A pump motor drives a piston at each end through this piece, at 1,400 rpm; 20,000 are needed a year. Measured from the motor's middle, it carries a rotor of 15 mm bore over ±15 mm, ball bearings of 12 mm bore and 8 mm width whose inner faces are at ±36 mm, crank hubs of 10 mm bore between ±50.5 and ±67.5 mm that must slide 0.8 mm each way before their M5 set screws (at ±63 mm) are tightened, and fans with a 9.9 mm D-bore, flat 3.95 mm from the axis, between ±68.8 and ±77.8 mm, each held by a 0.9 mm E-clip for a 7 mm groove. The cranks must stand half a turn apart; each takes 250 N from its piston at ±54 mm and up to 1.4 N m, and guards leave room to ±83 mm.

The diameters step down from the middle, so everything slides on from the ends: 15.03 mm for the rotor's press fit, 12.01 mm for the bearings, 9.98 mm for cranks and fans. The step at ±36 mm is the bearings' shoulder. The 12 mm part ends at ±49.7 mm, which gives the cranks their 0.8 mm of travel inward.

The piston's 250 N acts 14 mm outside the bearing's middle: 3.5 N m, or 21 MPa in 12 mm. Plain C45 bears that easily. The bar is turned, both ends alike, and the seats are ground.

A flat at each end, 4 mm from the axis, takes the set screw and drives the fan's D-bore. The two flats face opposite ways and are milled in one set-up, which puts the cranks half a turn apart without any adjustment. Chamfers of 0.4 mm lead the pressed parts on.

CAD program (CadQuery, mm):

```python
"""Shaft."""

import cadquery as cq

CYL_X = 54
MAIN_BEARING, MAIN_X = (12, 28, 8), 36  # 6001: bore, outside, width; its inner face
ROD_BEARING = (25, 37, 7)  # 6805, between crank and piston: bore, outside, width; its middle is at CYL_X
ROTOR_SEAT_D, SHAFT_D, SHAFT_END = 15, 10, 80.5
FAN_X, CLIP_D, CLIP_T = 77.8, 7, 0.9  # the fan's outer face, and the DIN 6799 clip that holds it
FLAT, FLAT_X, FLAT_RUN_OUT = 4, 60.5, 4.763
ECCENTRIC_X = CYL_X - ROD_BEARING[2] / 2
ECCENTRIC_FLOAT = 0.8  # each way along the shaft: the crank lines up with its piston before the set screw is tightened

SHAFT_STEPS = [(ROTOR_SEAT_D + 0.03, MAIN_X), (MAIN_BEARING[0] + 0.01, ECCENTRIC_X - ECCENTRIC_FLOAT), (SHAFT_D - 0.02, SHAFT_END)]  # diameter, up to x

shaft = cq.Workplane("YZ")
for d, x in SHAFT_STEPS:
    shaft = shaft.union(cq.Workplane("YZ").cylinder(2 * x, d / 2).edges("%CIRCLE").chamfer(0.4))

flats = (
    cq.Workplane("XY", origin=(0, 0, -SHAFT_D))
    .pushPoints([(SHAFT_END, -FLAT - FLAT_RUN_OUT), (-SHAFT_END, FLAT + FLAT_RUN_OUT)])
    .slot2D(2 * (SHAFT_END - FLAT_X) + 2 * FLAT_RUN_OUT, 2 * FLAT_RUN_OUT)
    .extrude(2 * SHAFT_D)
)
groove = (
    cq.Workplane("YZ", origin=(FAN_X, 0, 0))
    .circle(SHAFT_D)
    .circle(CLIP_D / 2)
    .extrude(CLIP_T + 0.05)
)

result = shaft.cut(flats).cut(groove).cut(groove.mirror("YZ"))
```
